A stylus head hangs on the upright face of a carriage that moves left and right. This plate joins the two. Positions are from its middle, x to the right and y up.

- Behind: two carriage pads, 124 mm long and 16 mm high, from y ±47 to ±63. M6 threads at x ±31 and ±54.5, y ±56. Two 4 mm dowels stand 5 mm proud at x ±43, y -56.
- Between the pads a fixed cover comes within 2 mm of the plate's back.
- In front: a slide 37 mm wide runs up and down on the plate, guided by a fixed nut. The nut's neck is 11.6 mm wide and 21 mm high, centred at x 0, y -31.5, with M4 threads at y -37 and -26. A 1 mm chamfer round the nut's top leaves the neck's sides straight for 20 mm.
- The nib is 155 mm below the nut's middle. Play at the nut may not shift it by more than 0.3 mm.
- The nib drags with 8 N.
- 120 a year.

The 0.3 mm at the nib decides the front face. If two M4 screws in 4.5 mm holes located the nut, it could lean by 0.5 mm over their 11 mm spacing, which is 7 mm at the nib. So I mill a pocket 2 mm deep and 11.63 mm wide for its neck. The straight sides are 21 mm long, and the neck bears on 20 mm of them; with 0.03 mm of play the nib shifts 0.03 x 155 / 20 = 0.23 mm. The pocket's round corners lie beyond the neck, so a 7 mm cutter makes it.

The plate is 12 mm 6061, anodised, 124 x 126 mm to match the pads. From the back, the M4 heads sink fully into 4.4 mm counterbores, because the cover is only 2 mm away. That leaves 5.6 mm of metal under each head. The eight M6 heads sink flush into the front.

For the dowels there is one round hole and one slot that points at it, both with a lead-in, so their spacing can't bind.

CAD program (build123d, mm):

```python
"""Head plate. Its back is z = 0."""

from build123d import *

CLEAR = {3: 3.4, 4: 4.5, 5: 5.5, 6: 6.6}
CBORE = {3: 6.5, 4: 8, 5: 10, 6: 11}
LEAD_IN = 0.5
DOWEL_SLIP = 4.02
DOWEL_DEEP = 7
DOWEL_SLOT = (7, 4.05)  # of each pair, one dowel meets a round hole and the other a slot that points at it
CARRIAGE_L = 124
WING_OUT = 63
PAD_Y = 56
PAD_HOLES = (-54.5, -31, 0, 31, 54.5)
PAD_DOWELS = (-43, 43)
X_Z = 503
PLATE_T = 12
HEAD_SCREWS = [(x, y) for x in PAD_HOLES if x for y in (-PAD_Y, PAD_Y)]
NECK_W = 12
NUT_Z = 461
NUT_H = 21
NUT_SCREWS = (5, 16)
NUT_SUNK, NUT_PLAY, POCKET_R = 2, 0.03, 3.5  # a pocket in the head plate holds the nut's neck plumb
LOW, HIGH = (Align.CENTER, Align.CENTER, Align.MIN), (Align.CENTER, Align.CENTER, Align.MAX)
NZ = (0, 0, -1)


def aim(point, way, x=None):
    """A place at the point whose z runs the given way."""
    return Location(Plane(origin=point, x_dir=x, z_dir=way))


def on(way, points):
    """Places on a face that looks the given way."""
    return [aim(p, way) for p in points]


def drilled(d, depth):
    Cylinder(d / 2, depth, align=HIGH, mode=Mode.SUBTRACT)


def counterbored(d, seat, depth):
    drilled(CBORE[d], seat)
    drilled(CLEAR[d], depth)


def bored(d, depth):
    """A seat with a lead-in."""
    drilled(d, depth)
    Cone(d / 2, d / 2 + LEAD_IN, LEAD_IN, align=HIGH, mode=Mode.SUBTRACT)


def pocketed(part, outline, depth):
    """A milled seat with a lead-in, under an outline that lies on the piece's face."""
    face = outline.faces()[0]
    extrude(outline, amount=-depth, mode=Mode.SUBTRACT)
    chamfer(part.edges(Select.LAST).group_by(Axis(face.center(), face.normal_at()))[-1], LEAD_IN)


def dowel_slot(at, toward):
    """In an underside, pointing at the other dowel."""
    with BuildSketch(Plane(origin=at, x_dir=Vector(toward) - Vector(at), z_dir=NZ)) as outline:
        SlotOverall(*DOWEL_SLOT)
    return outline.sketch


def dowel_seats(part, hole, *slots, depth=DOWEL_DEEP):
    """A round hole and its slots, in the underside."""
    with Locations(aim(hole, NZ)):
        bored(DOWEL_SLIP, depth)
    for slot in slots:
        pocketed(part, dowel_slot(slot, hole), depth)


M6_SEAT = 6
M4_SEAT = 4.4
HEAD_NUT_SCREWS = [(0, NUT_Z + z - X_Z) for z in NUT_SCREWS]
HEAD_PINS = [(x, -PAD_Y, 0) for x in PAD_DOWELS]
NUT_NECK = NECK_W / 2 - 0.2


def nut_pocket():
    with BuildSketch(Plane.XY.offset(PLATE_T)) as outline:
        with Locations((0, NUT_Z + NUT_H / 2 - X_Z)):
            RectangleRounded(2 * NUT_NECK + NUT_PLAY, NUT_H + 2 * POCKET_R, POCKET_R)
    return outline.sketch


with BuildPart() as plate:
    Box(CARRIAGE_L, 2 * WING_OUT, PLATE_T, align=LOW)
    with Locations(*[(x, y, PLATE_T) for x, y in HEAD_SCREWS]):
        counterbored(6, M6_SEAT, PLATE_T)
    with Locations(*on(NZ, [(x, y, 0) for x, y in HEAD_NUT_SCREWS])):
        counterbored(4, M4_SEAT, PLATE_T)
    pocketed(plate, nut_pocket(), NUT_SUNK)
    dowel_seats(plate, *HEAD_PINS)

result = plate.part
```
